Two upright steel cheeks, 24 mm thick, stand out from a carriage on either side of a sliding mast. Your part joins their free edges and so closes the cage. Datum: midway between the cheeks, v up.

The cheeks' middles are at ±170.5 mm and their edges run from v −220 to 286. The mast's face stays 45 mm behind those edges. In a buffer stop the mast pushes one cheek outward, and about 15 kN has to pass across to the other, mostly low down.

An oil pump of some 4 kg hangs on the outside by two M6 screws at ±80, v 255. An oil manifold sits at v −90 on two M5 screws at ±70. From it nine 4 mm oil lines, in a row 112 mm wide, must get inside the cage at about v −25. Quantity: 40 a year.

A flat plate is the stiffest simple link between two edges. I cut it from 15 mm S235, 365 mm wide, flush with the cheeks' outer faces, and 446 mm high, from v −160 up to the cheeks' top.

Three M10 screws go into each cheek at v −120, 50 and 220. If friction fails and the lowest screw takes the whole 15 kN, its thread's core sees about 290 MPa in shear, which a class 8.8 screw holds. The wide spacing also lets the plate resist the cheeks leaning out of parallel.

The oil lines pass through one slot, 230 by 25 mm with round ends, at v −25. Nine separate holes would each need a bush and a line threaded through it. The slot lies along the pull, so 421 mm of plate height is still left to carry it.

Pump and manifold screw into tapped holes; 15 mm gives M6 and M5 more than enough thread, so no nuts are needed on the mast's side.

CAD program (CadQuery, mm):

```python
"""Bridge."""

import cadquery as cq


def grid(xs, ys):
    return [(x, y) for x in xs for y in ys]


def pair(half, middle=0):
    return (middle - half, middle + half)


def row(count, pitch, middle=0):
    return [middle + (k - (count - 1) / 2) * pitch for k in range(count)]


def shifted(points, by):
    return [(x + by[0], y + by[1]) for x, y in points]


CLEAR = {5: 5.5, 6: 6.6, 8: 9, 10: 11, 12: 13.5, 16: 17.5, 20: 22, 24: 26}
COLUMN_TOP = 2590
CAP_T = 20
SEAT_T = 20
BEAM = 300
BEAM_Z = COLUMN_TOP + CAP_T + SEAT_T + BEAM / 2
GUIDE_30_HEIGHT = 42
PLATE_T = 24  # ground from 25
MAST = 200
MAST_PAD_T = 14
SHIM_T = 2.5
CHEEK_U = MAST / 2 + MAST_PAD_T + GUIDE_30_HEIGHT + SHIM_T + PLATE_T / 2
BRIDGE_T, BRIDGE_V, BRIDGE_SCREWS_V, BRIDGE_SLOT = 15, (-160, 286), row(3, 170, 50), (230, 25, -25)  # slot: length, width, v
PUMP_SCREWS = [(x, 165) for x in pair(80)]
BRIDGE_PUMP_Z = 2870
LIFT_MANIFOLD_SCREWS = pair(70)
BRIDGE_MANIFOLD_V = -90


def make_bridge():
    """Closes the cage round the mast. x runs across it from midway between the cheeks, and y is v."""
    return (
        cq.Workplane("XY")
        .center(0, sum(BRIDGE_V) / 2)
        .rect(2 * CHEEK_U + PLATE_T, BRIDGE_V[1] - BRIDGE_V[0])
        .extrude(BRIDGE_T)
        .edges("|Z")
        .fillet(5)
        .faces(">Z")
        .workplane(origin=(0, 0, 0))
        .pushPoints([(0, BRIDGE_SLOT[2])])
        .slot2D(*BRIDGE_SLOT[:2])
        .cutThruAll()
        .pushPoints(grid(pair(CHEEK_U), BRIDGE_SCREWS_V))
        .hole(CLEAR[10])
        .pushPoints(shifted(PUMP_SCREWS, (0, BRIDGE_PUMP_Z - BEAM_Z)))
        .hole(6)
        .pushPoints([(u, BRIDGE_MANIFOLD_V) for u in LIFT_MANIFOLD_SCREWS])
        .hole(5)
    )


result = make_bridge()
```
